- Backbone of a powered hand, from wrist to knuckles.
- Datum, mm: wrist plate's rear centre; X to fingers, Y to little finger, Z out of the back.
- Knuckle pins, fan/roll: (95.5,−34.5,4.5) −3°/10°; (95.5,−12,9.5) 0°/3°; (93.5,12,9) 3°/−2°; (88,36,3.5) 7°/−8°.
- Each drive: Ø12 spigot 8 below its pin, clamped 17.5 to 22.5 behind it, 2 mm key on top; then a Ø14.6 barrel to 35.3 and a Ø13 motor to 77 behind the pin. It is lowered in 19 further back and slid forward. Knuckle bar 17.5 behind: Ø2.5 dowel 1.4 above, M2.5 screw 5 above.
- Wrist plate, X7: M3 on radius 18.5 at 97°, 270°, 318° (from Y toward Z); Ø2 dowels (Y7.5,Z−17), (Y−2.2,Z13.5).
- Thumb: Ø4 shaft (Y−18,Z−17), bracket X14.15–29; Ø3 stop (Y−20.4,Z−9.9); M6 plunger (Y−8,Z−16.7).
- Board at Z10.5: M2 (40.5,−1.8), (54,−21.5), (54,20.9). Its beeper must be heard, through a stuck-on waterproof vent, Ø7 × 0.25.
- Shell screws, M2.5: (18,17), (65,−21.5), (63,20.9).
- Load: 245 N upward on the middle finger, X117. Damp. 1,000 yearly.

Four drives at different angles, a thumb shaft and a board must keep their places on one piece. Milling it from solid would waste most of the block, so it is investment cast in A356-T6.

A 3 mm floor ties the front wall to the wrist flange, with ribs between the drives. The central spine carries most of the bending. It is 5.2 mm wide near the wrist and 4.4 mm beside the middle drive. There the finger load makes 245 N × 77 mm = 18.9 N m; over 4.4 × 20.5² / 6 = 308 mm³ that is about 61 MPa, before corners and screw holes, which need a test. A gusset stiffens the spine where it meets the flange.

The front wall is 5 mm thick at four milled lands, which seat the housing nuts and the knuckle bar. Bores are reamed and threads tapped in a jig, and the keyways broached. The thumb shaft is held at both ends, in the flange and a front lug. A 3 mm port lets the beeper out, and the vent, stuck over its front, keeps water from coming in there. Paint protects the casting.

The model, in CadQuery:

```python
"""Chassis."""

import math
import cadquery as cq

FINGERS = [  # name, knuckle, fan, roll
    ("index", (95.5, -34.5, 4.5), -3, 10),
    ("middle", (95.5, -12, 9.5), 0, 3),
    ("ring", (93.5, 12, 9), 3, -2),
    ("little", (88, 36, 3.5), 7, -8),
]
LINK_PIN = 2
PRESS = 0.02
RUN = 0.03
LEAD_IN = 0.3
POST_DOWEL = 2.5
POST_DOWEL_Z = 1.4
BAR_SCREW_Z = 5
DRIVE_Z = -8
SPIGOT_D = 12
HOUSING_SHOULDER = -22.5
KEY_PIN = 2
KEYWAY_TOP = 7.3
CAP_SEAT = HOUSING_SHOULDER + 5
PALM_ROWS = [(7, -26, 26, -26, 26, (2, 2), 0), (12, -32, 34.5, -26, 27, (2.2, 2.8), 0), (20, -38, 37, -24.5, 27, (2.4, 3), 0), (35, -40.7, 40, -19, 25.5, (2.5, 3.2), 0),
             (52, -43.5, 44, -16, 23.5, (2.5, 3.6), 0), (68, -45.3, 46.3, -14.5, 21.5, (2.5, 4.2), 0), (88, -45, 46, -14.5, 20, (2.5, 4.2), 0)]
SEAM = 0.35  # between a moulding and a casting
SHELL_WALL = 1.6
BAR_BACK = CAP_SEAT
FACET_W = 15
LAND_W = 14.4
LAND_H = 0.4
LAND_BOTTOM = -11.7
FLOOR_TOP, FLOOR_BOTTOM, RIB_TOP, RIB_W, CAST_R = -8, -11, 9.5, 5.2, 0.8
SPINE_Y, SPINE_WEB, RIB_Y, RIB_WEB, RIB_START, RIB_KNEE = -2.2, 4.4, (-21.5, 20.9), 3.7, 50, 68.6
WEB_Y = SPINE_Y + (RIB_W - SPINE_WEB) / 2  # the spine's front part makes room for the middle drive's barrel
NECK_FRONT, GUSSET_END, GUSSET_TOP, GUSSET_R = 36, 25, 16.5, 8  # the spine is thick and unbroken where it leaves the wrist, and a gusset ties it to the upright
FLOOR_WINDOWS, SPINE_HOLE_X, SPINE_HOLE_D = [(57, -11.5), (55, 8.5), (30, 8.5)], 47.3, 9
FLANGE_R, FLANGE_FRONT, FLANGE_SIDE, UPRIGHT_TOP = 22, 14, 17.5, 21.5
SOUND_PORT_Z = 12
SOUND_PORT_D = 3
SHELL_SCREWS, SHELL_SCREW_HOLE, COLUMN_D = [(18, 17), (65, RIB_Y[0]), (63, RIB_Y[1])], 2.7, 4.7
BOARD_SCREWS = [(40.5, WEB_Y), (54, RIB_Y[0]), (54, RIB_Y[1])]
BOARD_SEAT = RIB_TOP + 1
PLATE_T = 7
PLATE_SCREW_R = 18.5
PLATE_SCREW_ANGLES = (97, 270, 318)
PLATE_DOWELS = [(7.5, -17), (SPINE_Y, 13.5)]
THUMB_PLUNGER_D = 6
DETENT_GAP = 0.15
SWING_AXIS = (-18, -17)
SWING_LATERAL = 116
SHAFT_D = 4
SHAFT_L = 28
BRACKET_FRONT = 29
LUG_X, LUG_T, LUG_R = BRACKET_FRONT + DETENT_GAP, 6, 4.5
DETENT_R = 10
DETENT_ANGLE = -114
STOP_R = 7.5
STOP_ANGLE = -7
STOP_PIN = 3
STOP_BOSS_R = 3.2


def section(x, y0, y1, z0, z1, n, mid, slope, side):
    """Half the outline across X at x, above (side 1) or below (side -1) mid: y0 to y1 wide at height mid, z0 to z1 high. n: (above, below), 2 an ellipse, 3 full, 6 nearly square. It leans in from mid by slope, the draft."""
    y, half = (y0 + y1) / 2, (y1 - y0) / 2
    high, fullness = (z1 - mid, n[0]) if side > 0 else (z0 - mid, n[1])
    lean, power = min(slope * abs(high), 0.6 * half), 2 / fullness
    turns = [k * math.pi / 400 for k in range(401)]
    rise = [abs(math.sin(t)) ** power if 0 < k < 400 else 0 for k, t in enumerate(turns)]
    fine = [cq.Vector(x, y + (half - lean * r) * math.copysign(abs(math.cos(t)) ** power, math.cos(t)), mid + high * r) for t, r in zip(turns, rise)]
    run = [0]
    for a, b in zip(fine, fine[1:]):
        run.append(run[-1] + (b - a).Length)
    points = [fine[0]]
    for k in range(1, 12):
        s = run[-1] * k / 12
        i = sum(r <= s for r in run) - 1
        points.append(fine[i] + (fine[i + 1] - fine[i]) * ((s - run[i]) / (run[i + 1] - run[i])))
    points.append(fine[-1])
    ways = [cq.Vector(0, -lean, way * high).normalized() * (run[-1] / 12) for way in (1, -1)]
    curve = cq.Edge.makeSpline(points, tangents=ways, parameters=list(range(13)), scale=False)
    return cq.Wire.assembleEdges([curve, cq.Edge.makeLine(cq.Vector(x, y0, mid), cq.Vector(x, y1, mid))])


def even(rows):
    """Rows at even steps, on curves that pass through the given ones and never overshoot them: a loft through uneven sections bulges."""
    flat = [(*r[:5], *r[5], r[6]) for r in rows]
    steps = [math.hypot(b[0] - a[0], max(abs(v - u) for u, v in zip(a[1:5], b[1:5]))) for a, b in zip(flat, flat[1:])]
    rates = [[(v - u) / h for u, v in zip(a, b)] for a, b, h in zip(flat, flat[1:], steps)]
    slopes = [rates[0], *([2 * p * q / (p + q) if p * q > 0 else 0 for p, q in zip(a, b)] for a, b in zip(rates, rates[1:])), rates[-1]]
    out, count = [], 26
    for i in range(count):
        s, k = i * sum(steps) / (count - 1), 0
        while k < len(steps) - 1 and s > steps[k]:
            s, k = s - steps[k], k + 1
        t, h = s / steps[k], steps[k]
        r = [(1 + 2 * t) * (1 - t) ** 2 * a + t * (1 - t) ** 2 * h * p + t * t * (3 - 2 * t) * b + t * t * (t - 1) * h * q for a, b, p, q in zip(flat[k], flat[k + 1], slopes[k], slopes[k + 1])]
        out.append((*r[:5], (r[5], r[6]), r[7]))
    return out


def palm(side, wall=0.0, past=0.2, draft=1.5):
    """The half of the palm above (side 1) or below (side -1) its seam. With wall: the room inside, which runs past the open ends and reaches 1 past the seam."""
    rows = PALM_ROWS
    if wall:
        def slope(k, i):
            a, b = rows[max(k - 1, 0)], rows[min(k + 1, len(rows) - 1)]
            return (b[i] - a[i]) / (b[0] - a[0])

        inner = [(r[0], *(r[i] + wall * math.hypot(1, slope(k, i)) * (1 if i % 2 else -1) for i in range(1, 5)), *r[5:]) for k, r in enumerate(rows)]
        first, last = inner[0], inner[-1]
        rows = [(first[0] - past, *first[1:]), *inner[1:-1], (last[0] + past, *last[1:])]
    rows = [(*r[:6], r[6] - side * bool(wall)) for r in even(rows)]
    near = [(rows[max(k - 1, 0)], rows[min(k + 1, len(rows) - 1)]) for k in range(len(rows))]
    steep = [min(math.hypot(1, max(abs(b[1] - a[1]), abs(b[2] - a[2])) / (b[0] - a[0])), 4) for a, b in near]
    return cq.Solid.makeLoft([section(*r, math.tan(math.radians(draft)) * s, side) for r, s in zip(rows, steep)])


def polar(r, angle):
    return r * math.cos(math.radians(angle)), r * math.sin(math.radians(angle))


def fanned(finger):
    _, at, fan, _ = finger
    return cq.Location(at) * cq.Location((0, 0, 0), (0, 0, 1), fan)


def knuckle(finger):
    _, _, _, roll = finger
    return fanned(finger) * cq.Location((0, 0, 0), (1, 0, 0), roll)


BRACKET = cq.Location((0, *SWING_AXIS)) * cq.Location((0, 0, 0), (1, 0, 0), SWING_LATERAL)


def spot(frame, x=0, y=0, z=0):
    return (frame * cq.Location((x, y, z))).toTuple()[0]


def way(frame, x, y, z):
    return cq.Vector(*spot(frame, x, y, z)) - cq.Vector(*spot(frame))


def on_wrist(x, r, angle):
    return (x, *polar(r, angle))


PITCH = {2: 0.4, 2.5: 0.45, 3: 0.5, 5: 0.8, 6: 1}
POINT = math.tan(math.radians(31))  # height of a drill's point over its radius


def bore(at, along, d, depth, tap=0, tap_depth=0, sink=0):
    """What a drill takes away, with its point, and the thread or the lead-in at the mouth."""
    r = d / 2
    if tap:
        mouth = [(tap / 2, 0), (tap / 2, tap_depth), (r, tap_depth)]
    elif sink:
        mouth = [(sink / 2, 0), (r, sink / 2 - r)]
    else:
        mouth = [(r, 0)]
    profile = [(0, 0), *mouth, (r, depth), (0, depth + r * POINT)]
    tool = cq.Workplane("XZ").polyline(profile).close().revolve(360, (0, 0, 0), (0, 1, 0))
    return tool.val().moved(cq.Location(cq.Plane(origin=at, normal=along)))


def tapped(at, along, size, depth):
    return bore(at, along, size - PITCH[size], depth + 3 * PITCH[size], tap=size, tap_depth=depth)


def reamed(at, along, d, depth):
    return bore(at, along, d, depth, sink=round(d + 2 * LEAD_IN, 1))


def banded(x, thickness, *discs):
    """A plate across X, with the outline that a band makes round (y, z, radius) discs, given anticlockwise."""
    turns = []
    for (y0, z0, r0), (y1, z1, r1) in zip(discs, discs[1:] + discs[:1]):
        turns.append(math.degrees(math.atan2(z1 - z0, y1 - y0) - math.acos((r0 - r1) / math.hypot(y1 - y0, z1 - z0))))
    outline = cq.Workplane("YZ", origin=(x, 0, 0))
    for i, (y, z, r) in enumerate(discs):
        first, sweep = turns[i - 1], (turns[i] - turns[i - 1]) % 360
        start, middle, end = [(y + dy, z + dz) for dy, dz in (polar(r, first + sweep * f) for f in (0, 0.5, 1))]
        outline = outline.lineTo(*start) if i else outline.moveTo(*start)
        if r:
            outline = outline.threePointArc(middle, end)
    return outline.close().extrude(thickness)


def upright(y, width, points):
    """A plate along the hand, centred on y, with its outline through (x, z) points."""
    return cq.Workplane("XZ", origin=(0, y + width / 2, 0)).polyline(points).close().extrude(width)


def keyway(finger):
    """Through the wall that a drive stands in."""
    slot = cq.Workplane("XY").box(CAP_SEAT - HOUSING_SHOULDER + 4, KEY_PIN + RUN, KEYWAY_TOP, centered=(True, True, False))
    return slot.val().moved(knuckle(finger) * cq.Location(((HOUSING_SHOULDER + CAP_SEAT) / 2, 0, DRIVE_Z)))


def facets(x):
    """The line across the hand that stands x ahead of each knuckle, square to each finger."""
    line = []
    for finger in FINGERS:
        first, last = -FACET_W / 2 - 9 * (finger is FINGERS[0]), FACET_W / 2 + 9 * (finger is FINGERS[-1])
        line += [spot(fanned(finger), x, y)[:2] for y in (first, last)]
    return line


def slab(back, front):
    """The room between two such lines."""
    return cq.Workplane("XY", origin=(0, 0, -40)).polyline(facets(back)[::-1] + facets(front)).close().extrude(80)


def land(finger, back, front, bottom):
    """An upright strip behind a knuckle."""
    frame = fanned(finger)
    strip = cq.Workplane("XY").box(front - back, LAND_W, 40, centered=(False, True, False))
    return strip.val().moved(frame * cq.Location((back, 0, bottom - spot(frame)[2])))


THUMB_DETENT = spot(BRACKET, 0, *polar(DETENT_R, DETENT_ANGLE))[1:]
THUMB_STOP = spot(BRACKET, 0, *polar(STOP_R, STOP_ANGLE))[1:]


def ribs(bottom, height):
    near, far = SPINE_Y - RIB_W / 2, SPINE_Y + RIB_W / 2
    spine = [(PLATE_T + 1, near), (NECK_FRONT, near), (NECK_FRONT + 4, far - SPINE_WEB), (73.5, far - SPINE_WEB), (73.5, far), (PLATE_T + 1, far)]
    out = cq.Workplane("XY", origin=(0, 0, bottom)).polyline(spine).close().extrude(height)
    for (start, y), (wide, _), end in zip(BOARD_SCREWS[1:], SHELL_SCREWS[1:], (73, 69.5)):  # slim where the drives' barrels slide past
        for x, width in ((start, RIB_WEB), (wide, COLUMN_D)):
            out = out.moveTo((x + end) / 2, y).slot2D(end - x + width, width).extrude(height)
    return out.moveTo(*SHELL_SCREWS[0]).circle(COLUMN_D / 2).extrude(height)


def ribbed_floor():
    """The floor, and the ribs that stand on it between the drives."""
    low, tall = 2 * FLOOR_BOTTOM, -4 * FLOOR_BOTTOM
    left, right, heel = RIB_Y[0] - RIB_W / 2, RIB_Y[1] + RIB_W / 2, SHELL_SCREWS[0][1] + RIB_W / 2
    outline = [(PLATE_T + 1, SPINE_Y - RIB_W / 2), (LUG_X, SPINE_Y - RIB_W / 2), (LUG_X, SWING_AXIS[0] - LUG_R), (RIB_START - 4, left), (75, left),
               (73, 12), (70.5, right), (RIB_START + 2, right), (RIB_START - 16, heel), (FLANGE_FRONT + 2, heel), (FLANGE_FRONT, FLANGE_SIDE), (PLATE_T + 1, FLANGE_SIDE)]
    windows = cq.Workplane("XY", origin=(0, 0, low)).pushPoints(FLOOR_WINDOWS).rect(20, 9).extrude(tall).edges("|Z").fillet(3)
    plan = cq.Workplane("XY", origin=(0, 0, low)).polyline(outline).close().extrude(tall).cut(windows).union(ribs(low, tall))

    floor = (
        cq.Workplane("XY", origin=(0, 0, FLOOR_BOTTOM))
        .box(200, 100, FLOOR_TOP - FLOOR_BOTTOM, centered=(True, True, False))
        .union(ribs(FLOOR_TOP, RIB_TOP - FLOOR_TOP))
        .edges(cq.selectors.BoxSelector((-99, -49, FLOOR_TOP - 0.1), (99, 49, FLOOR_TOP + 0.1), boundingbox=True))
        .fillet(CAST_R)
        .intersect(plan)
    )
    bosses = cq.Workplane("XY", origin=(0, 0, RIB_TOP)).pushPoints(BOARD_SCREWS[1:]).rect(RIB_WEB + 0.2, RIB_W).extrude(BOARD_SEAT - RIB_TOP)
    floor = floor.union(ribs(RIB_TOP, BOARD_SEAT - RIB_TOP).intersect(bosses))  # the board's bosses
    x, foot = BOARD_SCREWS[0][0], 9 / 2  # the one on the spine is ramped, and leaves no notch
    top = foot - (BOARD_SEAT - RIB_TOP) / math.tan(math.radians(22))
    floor = floor.union(upright(WEB_Y, SPINE_WEB, [(x - foot, RIB_TOP), (x + foot, RIB_TOP), (x + top, BOARD_SEAT), (x - top, BOARD_SEAT)]))
    for y, width in ((WEB_Y, SPINE_WEB), (RIB_Y[0], COLUMN_D)):  # knees against the front wall
        floor = floor.union(upright(y, width, [(RIB_KNEE, RIB_TOP), (RIB_KNEE + 5, RIB_TOP), (RIB_KNEE + 5, RIB_TOP + 4)]))
    return floor


def chassis_blank():
    # front wall: flush with the palm below the seam, inside the back shell above it
    wall = slab(HOUSING_SHOULDER, BAR_BACK - LAND_H)
    for finger in FINGERS:
        wall = wall.union(land(finger, BAR_BACK - 1, BAR_BACK, LAND_BOTTOM))
    blank = cq.Workplane(obj=palm(-1)).union(cq.Workplane(obj=palm(1, SHELL_WALL + SEAM))).intersect(wall)
    blank = blank.union(ribbed_floor())

    # wrist flange with the thumb's rear lug
    thick = FLANGE_FRONT - PLATE_T
    below = cq.Workplane("XY", origin=(0, -FLANGE_R, FLOOR_TOP - FLANGE_R)).box(FLANGE_FRONT + 1, FLANGE_SIDE + FLANGE_R, FLANGE_R, centered=False)
    flange = (
        cq.Workplane("YZ", origin=(PLATE_T, 0, 0)).circle(FLANGE_R).extrude(thick)
        .intersect(below)
        .union(banded(PLATE_T, thick, (*SWING_AXIS, LUG_R), (SPINE_Y, SWING_AXIS[1] - LUG_R, 0), (SPINE_Y, FLOOR_TOP, 0), (SWING_AXIS[0] - LUG_R, FLOOR_TOP, 0)))
        .union(banded(PLATE_T, thick, (*THUMB_STOP, STOP_BOSS_R), (*SWING_AXIS, LUG_R)))
        .union(banded(PLATE_T, thick, (SPINE_Y - RIB_W / 2, FLOOR_BOTTOM, 0), (SPINE_Y + RIB_W / 2, FLOOR_BOTTOM, 0), (SPINE_Y, UPRIGHT_TOP - RIB_W / 2, RIB_W / 2)))
    )
    gusset = (
        upright(SPINE_Y, RIB_W, [(FLANGE_FRONT, 0), (NECK_FRONT, 0), (NECK_FRONT, RIB_TOP), (GUSSET_END, RIB_TOP), (FLANGE_FRONT, GUSSET_TOP)])
        .edges(cq.selectors.NearestToPointSelector((GUSSET_END, SPINE_Y, RIB_TOP)))
        .fillet(GUSSET_R)
    )
    # the thumb's front lug, braced to the spine
    lug = banded(LUG_X, LUG_T, (*SWING_AXIS, LUG_R), (SPINE_Y + RIB_W / 2, FLOOR_BOTTOM, 0), (SPINE_Y + RIB_W / 2, FLOOR_TOP, 0), (SWING_AXIS[0] - LUG_R, FLOOR_TOP, 0))
    return blank.union(flange).union(gusset).union(lug)


def sound_port():
    """Its place on the outside of the front wall, between the ring and the little finger, and the way out."""
    first, second = (cq.Vector(*corner, SOUND_PORT_Z) for corner in facets(BAR_BACK - LAND_H)[5:7])
    return (first + second) * 0.5, cq.Vector(0, 0, 1).cross(first - second)


def chassis_holes():
    holes, through = [], FLANGE_FRONT - PLATE_T + 1
    for finger in FINGERS:
        at, back = knuckle(finger), way(knuckle(finger), -1, 0, 0)
        holes += [reamed(spot(at, HOUSING_SHOULDER, 0, DRIVE_Z), way(at, 1, 0, 0), SPIGOT_D, 6), bore(spot(at, BAR_BACK, 0, BAR_SCREW_Z), back, 2.7, 6),
                  reamed(spot(at, BAR_BACK, 0, POST_DOWEL_Z), back, POST_DOWEL + RUN, 6)]
    holes += [bore((x, y, RIB_TOP), (0, 0, -1), SHELL_SCREW_HOLE, RIB_TOP - FLOOR_BOTTOM + 0.5) for x, y in SHELL_SCREWS]
    holes.append(bore((SPINE_HOLE_X, WEB_Y + SPINE_WEB / 2, 0), (0, -1, 0), SPINE_HOLE_D, SPINE_WEB + 1))
    holes += [tapped((x, y, BOARD_SEAT), (0, 0, -1), 2, 6) for x, y in BOARD_SCREWS]
    holes += [tapped(on_wrist(PLATE_T, PLATE_SCREW_R, a), (1, 0, 0), 3, through) for a in PLATE_SCREW_ANGLES]
    holes += [reamed((PLATE_T, *at), (1, 0, 0), LINK_PIN - PRESS, through) for at in PLATE_DOWELS]
    holes += [reamed((PLATE_T, *SWING_AXIS), (1, 0, 0), SHAFT_D - PRESS, SHAFT_L + 1.5), reamed((PLATE_T, *THUMB_STOP), (1, 0, 0), STOP_PIN - PRESS, through)]
    port, out = sound_port()
    return holes + [tapped((PLATE_T, *THUMB_DETENT), (1, 0, 0), THUMB_PLUNGER_D, through + 1), bore(port, out * -1, SOUND_PORT_D, 6)]


chassis = chassis_blank()
for hole in chassis_holes():
    chassis = chassis.cut(hole)
for finger in FINGERS:
    chassis = chassis.cut(keyway(finger))

result = chassis
```
